- Shields the bare busbar tips at a trunking end on one side, and guides the joint pack that slides over them.
- Datum: centre of the housing's end face; x sideways, y outward, z up.
- Fixing faces: two blocks at y = 0, z = ±125 to ±149, each with an M8 thread at x = 25.5 and a peg, 3 mm across and 1.5 high, at x = 32.5, both at z = ±136.
- Between the blocks it must press a gasket, which lies over x = 9 to 37, z = ±122, back to y = 0, and lap the housing web, x = 9 to 13, z = ±119.
- Bars come out within x = ±9, straight to about y = 4, then spread. The live ones are sleeved to y = 57. The tips end at y = 95, the outermost face at x = 37.5. That tip is the protective earth; the bare live tips stay within x = ±28.
- The pack needs a guide face at x = 40, to y = 100.
- Joint covers lie at z = ±149.
- A hand may push its free edge with 150 N.
- 12,000 a year.

An angle does both jobs: a flange on the blocks and a blade beside the tips. I stamp it from 2 mm S355, bend it once to a 2 mm inside radius and zinc plate it. The hand load on a 100 mm overhang sets the material. I estimate 267 MPa near a corner, 0.75 of yield and still to be tested; 6061 aluminium of this thickness would yield at 240.

The blade's inner face is at x = 40. It is 293 mm high, inside the joint covers, with 10 mm corners at the free edge.

The flange ends at x = 13.5, but within z = ±119 it reaches in to 10.5. There it laps the web by 2.5 mm and stays 1.5 mm off the bars.

Each slot is 13 x 9 mm and takes screw and peg together. The peg stands against the outer end, so the guard cannot slide toward the bars. The slot stops 4 mm short of the bend, which keeps it from distorting.

CAD program (CadQuery, mm):

```python
"""Guard plate. Its flange lies on the end blocks at y = 0, its blade stands beside the tips.

Here y points into the housing, against the brief's datum, so the blade runs to y = -100.
"""

import cadquery as cq

HEIGHT = 298
COVER_WALL = 3
COVER_LIP = 27
ROOT_R = 1
COVER_Z = HEIGHT / 2 - COVER_LIP  # inner face, from the middle of the section
GUARD_THICK, GUARD_HEIGHT, GUARD_REACH = 2, 293, 100
GUARD_X, GUARD_EDGE_X = 40, 13.5  # inner face, and edge of the flange
GUARD_BEND_R, GUARD_CORNER_R = 2, 10
GUARD_LAP_X, GUARD_LAP_HEIGHT = 10.5, 238  # behind the fanned bars the flange reaches over the webs
SLOT_LENGTH, SLOT_X = 13, 27.5  # ends two thicknesses short of the bend
SCREW_HOLE = 9
GUARD_SCREW_Z = 11
SLOT_Z = COVER_Z + COVER_WALL + GUARD_SCREW_Z
SIDES = (-1, 1)

outer = GUARD_X + GUARD_THICK
guard = (
    cq.Workplane("XY")
    .polyline([(GUARD_EDGE_X, 0), (GUARD_EDGE_X, -GUARD_THICK), (GUARD_X, -GUARD_THICK),
               (GUARD_X, -GUARD_REACH), (outer, -GUARD_REACH), (outer, 0)])
    .close()
    .extrude(GUARD_HEIGHT / 2, both=True)
)
guard = (
    guard.edges("|Z").edges(cq.selectors.NearestToPointSelector((outer, 0, 0)))
    .fillet(GUARD_BEND_R + GUARD_THICK)
)
guard = (
    guard.edges("|Z").edges(cq.selectors.NearestToPointSelector((GUARD_X, -GUARD_THICK, 0)))
    .fillet(GUARD_BEND_R)
)
guard = guard.edges("|X").edges("<Y").fillet(GUARD_CORNER_R)

lap = (
    cq.Workplane("XZ")
    .moveTo(GUARD_LAP_X, 0)
    .rect(GUARD_EDGE_X - GUARD_LAP_X, GUARD_LAP_HEIGHT, centered=(False, True))
    .extrude(GUARD_THICK)
)
guard = guard.union(lap)
guard = guard.edges("|Y").filter(lambda e: e.Center().x < SLOT_X).fillet(ROOT_R)

slots = (
    cq.Workplane("XZ")
    .pushPoints([(SLOT_X, side * SLOT_Z) for side in SIDES])
    .slot2D(SLOT_LENGTH, SCREW_HOLE)
    .extrude(GUARD_THICK)
)
result = guard.cut(slots)
```
